Ten control cabinets a year hang on the side of an assembly station's table. This part forms the back, front and rear walls. A roof, a floor and a door close the rest. Datum: the middle of the four M8 studs it hangs on, 500 mm apart from front to rear and 560 mm in height.

- Filled cabinet: about 25 kg.
- The front wall faces the operator. It carries a terminal 165 x 120 mm (cut-out 128 x 96 mm, four M4 studs), six 22 mm devices at 46 mm pitch and a main switch 68 mm square.
- Back wall: a 40 mm cable entry 260 mm to the rear and 205 mm down; four supports for a mounting plate, 200 mm to the front and 240 mm to the rear, 245 mm up and 150 mm down; three earth studs.
- The door presses on a sponge strip 8 mm wide, which needs a flat seat.
- Room: 220 mm deep, 650 mm long and high.
- Indoor dust.

All three walls come from one laser-cut blank of 1.5 mm DC01 with four bends, so there are no seams to weld along the vertical corners. The shell is 600 mm high, 600 mm from front to rear and 180 mm deep. The 165 mm wide terminal sets that depth.

Along the door's side, the front and rear walls turn in to rims 13 mm wide. After the 3 mm that the bend takes up, 10 mm stays flat for the 8 mm sponge strip. The rims are bent first, while the blank is still open.

Every hole is cut in the flat: 10 mm for the hanging studs, which gives 2 mm of room on a welded table, and 22.5 mm for the panel devices. Each of the four studs carries about 25 x 9.81/4 = 61 N, little for this sheet.

Roof, floor and hinges are welded on before powder coating.

CAD program (build123d, mm):

```python
"""Cabinet shell. Back, front and rear wall and two rims, from one blank."""

from dataclasses import dataclass
from build123d import *

PITCH = {4: 0.7, 5: 0.8, 6: 1.0, 8: 1.25, 12: 1.75}  # ISO 261 coarse
CLEARANCE = {4: 4.5, 5: 5.5, 6: 6.6, 8: 9.0}  # ISO 273 medium
WIDE_CLEARANCE = {6: 7.0, 8: 10.0}  # ISO 273 coarse, for what is bolted to a welded frame
COUNTERBORE = {4: 8.0, 5: 10.0, 6: 11.0, 8: 15.0}  # DIN 974-1
COUNTERSINK = {4: 9.2}  # for ISO 10642
LEAD_IN = 0.5  # chamfer at the mouth of every reamed or bored seat
REAM_STOCK, REAM_ROOM = 0.2, 1.5  # the drill under a reamer: smaller by, deeper by
TAP_ROOM = 3  # pitches of core hole under a blind thread
WAY = {"+X": (1, 0, 0), "-X": (-1, 0, 0), "+Y": (0, 1, 0), "-Y": (0, -1, 0), "+Z": (0, 0, 1), "-Z": (0, 0, -1)}


@dataclass
class Holes:
    """One line of a piece's hole table. kind: drilled, milled, reamed, bored, tapped, screw or countersunk (for the last three, d is the thread)."""

    kind: str
    side: str  # the face that they open on
    at: list  # their mouths
    d: float
    deep: float
    through: bool = False
    sunk: float = 0  # depth of a screw's counterbore
    fine: float = 0  # a fine pitch

    @property
    def pitch(self):
        return self.fine or PITCH[self.d]

    @property
    def core(self):
        return round(self.d - self.pitch + 0.001, 1)

    @property
    def pilot(self):
        return round(self.d - REAM_STOCK, 1)


FRAME_TOP = 865
TUBE = 40
RAIL_Z = FRAME_TOP - TUBE / 2
SIDE_STRETCHER_Z = 285
CABINET_SIZE = 600
CABINET_DEEP = 180
CABINET_Z = FRAME_TOP - CABINET_SIZE / 2
SHEET = 1.5
BEND_R = 1.5
RIM = 13
CABINET_BOLT_Y = 250
CABINET_BOLTS = [(s * CABINET_BOLT_Y, z - CABINET_Z) for z in (SIDE_STRETCHER_Z, RAIL_Z) for s in (-1, 1)]
PANEL_HOLE = 22.5  # IEC 60947-5-1
PANEL_MID, BUTTON_PITCH, BUTTON_ROWS, MAIN_SWITCH_Z = 93.5, 46, (55, -4), -82
CONTROLS = [(PANEL_MID + k * BUTTON_PITCH, z) for z in BUTTON_ROWS for k in (-1, 0, 1)]  # green, green, lamp; red, red, key
TERMINAL_Z = 192
TERMINAL_CUT = (128, 96)
TERMINAL_STUDS = [(s * 72, t * 52) for s in (-1, 1) for t in (-1, 1)]
ENTRY = (260, -205)
ENTRY_D = 40
EARTH_STUDS = [(y, -250) for y in (120, 150, 180)]  # EN 60204-1, one conductor each: mains cord, terminal strip, door strap
STUD_D = 5
STANDOFFS = [(y, z) for y in (-200, 240) for z in (-150, 245)]
STANDOFF_D = 8.7


def facing(point, way, x_way=None):
    """A place whose z points the named way."""
    return Plane(origin=point, z_dir=WAY[way], x_dir=WAY[x_way or ("+Y" if "X" in way else "+X")]).location


def block(xs, ys, zs, mode=Mode.ADD):
    """A box between two values on each axis."""
    with Locations((xs[0], ys[0], zs[0])):
        Box(xs[1] - xs[0], ys[1] - ys[0], zs[1] - zs[0], align=Align.MIN, mode=mode)


def disc(d, z0, z1, mode=Mode.ADD):
    """A cylinder about z between two heights."""
    with Locations((0, 0, (z0 + z1) / 2)):
        Cylinder(d / 2, z1 - z0, mode=mode)


def countersink(d):
    """A 90 degree cone, d across at z = 0."""
    Cone(0, d / 2, d / 2, align=(Align.CENTER, Align.CENTER, Align.MAX), mode=Mode.SUBTRACT)


def both(half):
    return -half, half


def cut_holes(table):
    """Cuts a hole table into the piece that is being built. Threads are plain, at the major diameter."""
    for h in table:
        with Locations(*[facing(p, h.side) for p in h.at]):
            disc(CLEARANCE[h.d] if h.kind in ("screw", "countersunk") else h.d, -h.deep, 0, Mode.SUBTRACT)
            if h.sunk:
                disc(COUNTERBORE[h.d], -h.sunk, 0, Mode.SUBTRACT)
            if h.kind == "countersunk":
                countersink(COUNTERSINK[h.d])
            if h.kind in ("reamed", "bored"):
                countersink(h.d + 2 * LEAD_IN)
            if h.kind == "tapped" and not h.through:
                disc(h.core, -h.deep - TAP_ROOM * h.pitch, 0, Mode.SUBTRACT)
            if h.kind == "reamed" and not h.through:
                disc(h.pilot, -h.deep - REAM_ROOM, 0, Mode.SUBTRACT)


BEND_OUT = BEND_R + SHEET
HALF = CABINET_SIZE / 2
SHELL_BACK_HOLES = ([(p, WIDE_CLEARANCE[8]) for p in CABINET_BOLTS] + [(p, STANDOFF_D) for p in STANDOFFS] + [(ENTRY, ENTRY_D)] + [(p, STUD_D) for p in EARTH_STUDS])
SHELL_FRONT_HOLES = ([(p, PANEL_HOLE) for p in CONTROLS + [(PANEL_MID, MAIN_SWITCH_Z)]] + [((PANEL_MID + x, TERMINAL_Z + z), CLEARANCE[4]) for x, z in TERMINAL_STUDS])

with BuildPart() as piece:
    with BuildSketch():
        with Locations((CABINET_DEEP / 2, 0)):
            RectangleRounded(CABINET_DEEP, CABINET_SIZE, BEND_OUT)
            RectangleRounded(CABINET_DEEP - 2 * SHEET, CABINET_SIZE - 2 * SHEET, BEND_R, mode=Mode.SUBTRACT)
        with Locations((CABINET_DEEP, 0)):
            Rectangle(4 * SHEET, CABINET_SIZE - 2 * RIM, mode=Mode.SUBTRACT)
    extrude(amount=HALF, both=True)
    cut_holes([Holes("drilled", "-X", [(0, y, z)], d, SHEET, through=True) for (y, z), d in SHELL_BACK_HOLES])
    cut_holes([Holes("drilled", "-Y", [(x, -HALF, z)], d, SHEET, through=True) for (x, z), d in SHELL_FRONT_HOLES])
    block([PANEL_MID + x for x in both(TERMINAL_CUT[0] / 2)], (-HALF, SHEET - HALF), [TERMINAL_Z + z for z in both(TERMINAL_CUT[1] / 2)], Mode.SUBTRACT)

result = piece.part
```
